A pinion is shrunk on to a gearbox shaft that points downward, and drives a robot along its track. If the shrink fit ever creeps, the pinion must not drop off. Please design the piece that retains it at the shaft's end.

The shaft is 32 mm in diameter and 58 mm long, with an M12 thread 28 mm deep in its end. The pinion is 59 mm long and bears on the shaft's shoulder, so its face stands 1 mm proud of the shaft. Its keyway is open at that face and reaches 19.3 mm from the axis; its tooth roots lie at 36 mm. The helical teeth push it along the shaft with up to 1,800 N either way. A fixed ledge passes 44 mm from the axis below the pinion. It runs in oil mist. 200 a year.

A plain disc under one M12 screw is enough, because the shrink fit carries the torque. It is laser-cut from 6 mm S235.

The outside is 44 mm: that reaches past the keyway at 19.3 mm radius, so the disc bears on a closed ring of metal, and it stays inside the tooth roots and far from the ledge. The hole is 13.5 mm, normal clearance for M12. Because the pinion stands 1 mm proud, the disc presses on the pinion and not on the shaft.

Under 1,800 N the disc bends between the edge of the screw's head, at 9 mm radius, and the middle of the ring it bears on, at 19 mm: 1,800×10/(π×18×6²/6) = 53 MPa. Full M12 preload would dish it, so the screw is tightened to a few kN and secured with threadlocker.

The model, in build123d:

```python
"""Pinion washer."""

from build123d import *

CLEAR = {3: 3.4, 4: 4.5, 5: 5.5, 6: 6.6, 8: 9, 10: 11, 12: 13.5, 16: 17.5, 20: 22}
CUT = Mode.SUBTRACT


def circles(d, spots=((0, 0),)):
    with BuildSketch() as sketch:
        with Locations(*spots):
            Circle(d / 2)
    return sketch.sketch


def across(axis, at):
    return {"x": Plane.YZ.offset(at), "y": Plane.XZ.offset(-at), "z": Plane.XY.offset(at)}[axis]


def way(axis, length=1):
    return Vector(*(length * (axis == name) for name in "xyz"))


def prism(axis, sketch, start, end, mode=Mode.ADD):
    extrude(across(axis, start) * sketch, abs(end - start), dir=way(axis, end - start).normalized(), mode=mode)


def boss(axis, d, start, end, spots=((0, 0),)):
    prism(axis, circles(d, spots), start, end)


def bore(axis, d, start, end, spots=((0, 0),)):
    prism(axis, circles(d, spots), start, end, CUT)


d = 44
start = -6
end = 0
inside = CLEAR[12]

with BuildPart() as part:
    boss("z", d, start, end)
    if inside:
        bore("z", inside, start, end)

result = part.part
```
